- Encloses the 230 V wiring of a six-place bench extraction unit and carries its heaters and glass rack. 300 a year.
- Datum, mm: x from the middle, y from the front, z from the bench.
- Controls on a face leaning back 26°, centred at z 59.5: six regulators at pitch 121.5 (bush 10, peg 3 at +14, lamp 10 at −36); switch 22 × 44 at x 354.
- Rear, y 171: C20 inlet 32.5 × 24.5 at x 270, z 55, its M3 screws at x 249 and 291; 12 mm fuse holder at x 225, z 55, its flat up, 5.3 from the middle; M6 rack bolts at x ±358, z 26 and 84.
- Floor underside z 8, all M4: feet x ±347, y 25, 148; end panels x ±369, y 14, 150; terminal block x 87, 193, y 140; earth studs x −315, 255, 315, y 130.
- End panels close x ±380.
- Cover: opening 761 × 145, inner corner radius 1.5, underside z 110.5; brings 420 N.
- Vapour and spills stay outside.

One sheet of 1.5 mm DC01 steel, laser cut and bent four times, makes the floor, the stepped front and the back. The ends stay open, and separate panels close them. All four bends share one inner radius of 1.5 mm, so one tool setting serves.

The walls end at z 110.1. There their outer corners meet the curved inside of the cover's bends, so most of the 420 N from the heaters goes into the front and rear walls. The front wall steps 27 mm forward, so its half, 210 N, also bends it, by 5.6 N m. The cover's curved bend presses the wall's top inward too, with up to 210 × 1.0 / 1.12 = 188 N; at 102 mm above the floor's underside that adds 19.2 N m. Together, 24.8 N m spread over 760 mm of 1.5 mm sheet gives 87 N/mm², still below the 140 at which DC01 may yield.

The sloping face is 61 mm long. The 44.3 mm switch opening leaves about 8 mm above and below, which keeps it clear of the bends. Each regulator has a second, 3.4 mm hole for its peg, which takes the torque of the knob.

There are no vents: solvent vapour or a spill could enter by them and reach the switch contacts. But that alone doesn't keep them out: the end panels' edges stand 0.5 mm off the front wall, and a hole 3 mm square is left at each lower rear corner. So once the end panels are screwed on, a 3 mm bead of solvent-resistant polysulphide sealant is laid along these edges, down to the floor, and a dab fills each of the two holes. The bead lies inside the case, as outside it would foul the cover's skirt. The case is still not vapour-tight: vapour can seep in at the plain joints of cover and controls, so the unit must run in a working fume cupboard. Powder coating protects the steel, with threads and earth faces masked.

CAD program (build123d, mm):

```python
"""Housing. It has no vents by which solvent vapour or spills could enter, and sealant closes the gaps at the end panels; its other joints are not vapour-tight."""

from math import acos, hypot, radians, sin, sqrt, tan
from build123d import *

PITCH = 121.5
PLACES = [(i - 2.5) * PITCH for i in range(6)]
CASE_W, CASE_D, CASE_T, FOOT_H, KNEE_Z, BROW_Z, COVER_Z, SLOPE = 760, 171, 1.5, 8, 32, 87, 112, 26
BROW_Y = (BROW_Z - KNEE_Z) * tan(radians(SLOPE))
FLOOR_Z, CEILING_Z = FOOT_H + CASE_T, COVER_Z - CASE_T
PANEL = Pos(0, BROW_Y / 2, (KNEE_Z + BROW_Z) / 2) * Rot(90 - SLOPE, 0, 0)
COVER_PLAY = 0.5
FEET = [(x, y) for x in (-347, 347) for y in (25, 148)]
CORNER_X = 369
FLOOR_SCREW_Y = (14, 150)
MAST_BOLT_X = 358
MAST_BOLT_Z = (26, 84)
INLET = Pos(270, CASE_D, 55) * Rot(-90, 0, 0)
INLET_CUT = (32.5, 24.5)
INLET_SCREWS = [(-21, 0), (21, 0)]
FUSE = INLET * Pos(-45, 0)
FUSE_D = 12
FUSE_FLAT = 5.3
BLOCK = Pos(140, 140, FLOOR_Z)
BLOCK_SCREWS = [(-53, 0), (53, 0)]
FLOOR_EARTHS = [(x, 130) for x in (255, 315, -315)]
LAMP_X = -36
LAMP_D = 10
BUSH_D = 10
PEG_D = 3
PEG_X = 14
SWITCH = PANEL * Pos(354, 0, 0)
SWITCH_CUT = (22, 44)


def rounded(points):
    """Turns each corner (u, v, radius) into a line and an arc (u, v, u on the way, v on the way)."""
    out = []
    for i, p in enumerate(points):
        if len(p) != 3:
            out.append(p)
            continue
        at = Vector(p[:2])
        a, b = ((Vector(points[k % len(points)][:2]) - at).normalized() for k in (i - 1, i + 1))
        half = acos(a.dot(b)) / 2
        start, end, mid = at + a * (p[2] / tan(half)), at + b * (p[2] / tan(half)), at + (a + b).normalized() * (p[2] / sin(half) - p[2])
        out += [(start.X, start.Y), (end.X, end.Y, mid.X, mid.Y)]
    return out


def outline(points, plane=Plane.XZ):
    """The face inside a closed row of points, corners and arcs."""
    points = rounded(points)
    edges = [Edge.make_three_point_arc(a[:2], b[2:], b[:2]) if len(b) == 4 else Edge.make_line(a[:2], b)
             for a, b in zip(points, points[1:] + points[:1]) if hypot(a[0] - b[0], a[1] - b[1]) > 1e-6]
    return plane * Face(Wire(edges))


def strip(points, t, plane):
    """The section of a sheet that lies left of the points, bent with an inner radius of t."""
    ways = [(Vector(b) - Vector(a)).normalized() for a, b in zip(points, points[1:])]
    near, far = [], []
    for p, a, b in zip(points, ways[:1] + ways, ways + ways[-1:]):
        q = Vector(p) + Vector(0, 0, t).cross(a + b) / (1 + a.dot(b))
        radii = ((), ()) if a == b else ((2 * t,), (t,)) if a.cross(b).Z > 0 else ((t,), (2 * t,))
        near.append((*p, *radii[0]))
        far.append((q.X, q.Y, *radii[1]))
    return outline(near + far[::-1], plane)


def flatted(r, flat):
    """A circle with a flat toward +y."""
    half = sqrt(r ** 2 - flat ** 2)
    return outline([(half, flat), (-half, flat), (half, flat, 0, -r)], Plane.XY)


def cut(depth):
    """Cuts the last sketch both ways."""
    extrude(amount=depth, both=True, mode=Mode.SUBTRACT)


def holes(d, places):
    with Locations(*places):
        Circle(d / 2)


top = CEILING_Z - CASE_T + sqrt(CASE_T ** 2 - (CASE_T - COVER_PLAY) ** 2)  # the cover's bends bear on both walls
with BuildPart() as part:
    extrude(strip([(BROW_Y, top), (BROW_Y, BROW_Z), (0, KNEE_Z), (0, FOOT_H), (CASE_D, FOOT_H), (CASE_D, top)], CASE_T, Plane.YZ), CASE_W / 2, both=True)
    with BuildSketch(Plane(PANEL)):
        holes(BUSH_D + 0.4, [(x, 0) for x in PLACES])
        holes(PEG_D + 0.4, [(x + PEG_X, 0) for x in PLACES])
        holes(LAMP_D + 0.3, [(x + LAMP_X, 0) for x in PLACES])
        with Locations((SWITCH.position.X, 0)):
            Rectangle(SWITCH_CUT[0] + 0.3, SWITCH_CUT[1] + 0.3)
    cut(2 * CASE_T)
    with BuildSketch(Plane.XY.offset(FOOT_H)):
        holes(5.4, FEET)
        holes(5, [(s * CORNER_X, y) for s in (-1, 1) for y in FLOOR_SCREW_Y])
        holes(4, FLOOR_EARTHS)
        holes(4.5, [(BLOCK.position.X + x, BLOCK.position.Y) for x, _ in BLOCK_SCREWS])
    cut(2 * CASE_T)
    with BuildSketch(Plane.XZ.offset(-CASE_D)):
        holes(7, [(s * MAST_BOLT_X, z) for s in (-1, 1) for z in MAST_BOLT_Z])
        with Locations((INLET.position.X, INLET.position.Z)):
            Rectangle(INLET_CUT[0] + 0.3, INLET_CUT[1] + 0.3)
            holes(3.4, INLET_SCREWS)
        add(Pos(FUSE.position.X, FUSE.position.Z) * flatted(FUSE_D / 2 + 0.2, FUSE_FLAT + 0.2))
    cut(2 * CASE_T)

result = part.part
```
